Between the forearm's hub and the fork it swings in, a palletizing robot has a slot 11 mm wide. This part lives in it, holds the hub's second shaft seal and keeps the bearing in. From the hub's end face, the bearing's outer ring lies 6.5 mm down in a 68 mm bore, with its cage turning within 65 mm. An O-ring groove, 70.4 mm across, surrounds the bore's mouth and has to be covered. Six M4 threads lie on an 81 mm circle. The shaft through the middle is ground to 50 mm and stands still while the hub swings round it. When the waist speeds up, the bearing may push outward with 5.3 kN. There is cardboard dust outside and grease inside. The yearly need is 300.

With 11 mm of room, I make the flange 8 mm thick, which leaves 3 mm to the fork. The M4 heads are sunk 4.5 mm to stay inside it. A 50 x 62 x 7 mm seal fits in a 62 mm bore that runs 9 mm deep, partly down into the spigot, so the seal needs no height of its own.

The spigot is 67.92 mm across and 6.5 long, to stop the bearing's outer ring. Below the seal it opens to 65 mm, clear of the cage. Its end then presses with about 22 MPa at 5.3 kN, which 6061-T6 bears easily. Spigot and seal bore are turned in one chucking, because the lip has to run true to the shaft that the bearings centre. The flange, 92 mm across, covers the O-ring's groove. Black anodising protects it.

CAD program (CadQuery, mm):

```python
"""Elbow seal carrier."""

import cadquery as cq

LEAD = 0.5
SLIP = 0.04  # off a spigot's diameter
CLEAR = {3: 3.4, 4: 4.5, 5: 5.5, 6: 6.6, 8: 9, 10: 11, 12: 13.5}
SINK = {4: 8, 5: 10, 6: 11, 8: 14.5, 10: 17.5, 12: 20}
# 32008
OD, WIDTH, CUP, CAGE, SEAL_OD, CAP, CAP_PCD = 68, 19, 14.5, 65, 62, 92, 81
INSET = 2
EDGE = 0.3
HEAD_H, CAP_SCREWS, CAP_SINK = 8, 6, 4.5
CUP_FIT = 0.04  # off the bore of a bearing's cup (P7)


def cap_profile(top):
    """The flange closes the O-ring's gland, and the spigot stops the outer rings; an open cap carries the second seal of a hub."""
    r, spigot, bore, tip = CAP / 2, (OD - CUP_FIT - SLIP) / 2, CAGE / 2, -(INSET + WIDTH - CUP)
    seat = SEAL_OD / 2
    inside = [(seat + LEAD, top), (seat, top - LEAD), (seat, -1), (bore, -1)]
    return [(bore, tip), (spigot - EDGE, tip), (spigot, tip + EDGE), (spigot, 0), (r, 0), (r, top - 1), (r - 1, top), *inside]


top = HEAD_H
cap = (
    cq.Workplane("XZ")
    .polyline(cap_profile(top))
    .close()
    .revolve(360, (0, 0, 0), (0, 1, 0))
)
cap = (
    cap.copyWorkplane(cq.Workplane("XY", origin=(0, 0, top)))
    .polarArray(CAP_PCD / 2, 0, 360, CAP_SCREWS)
    .cboreHole(CLEAR[4], SINK[4], CAP_SINK)
)

result = cap
```
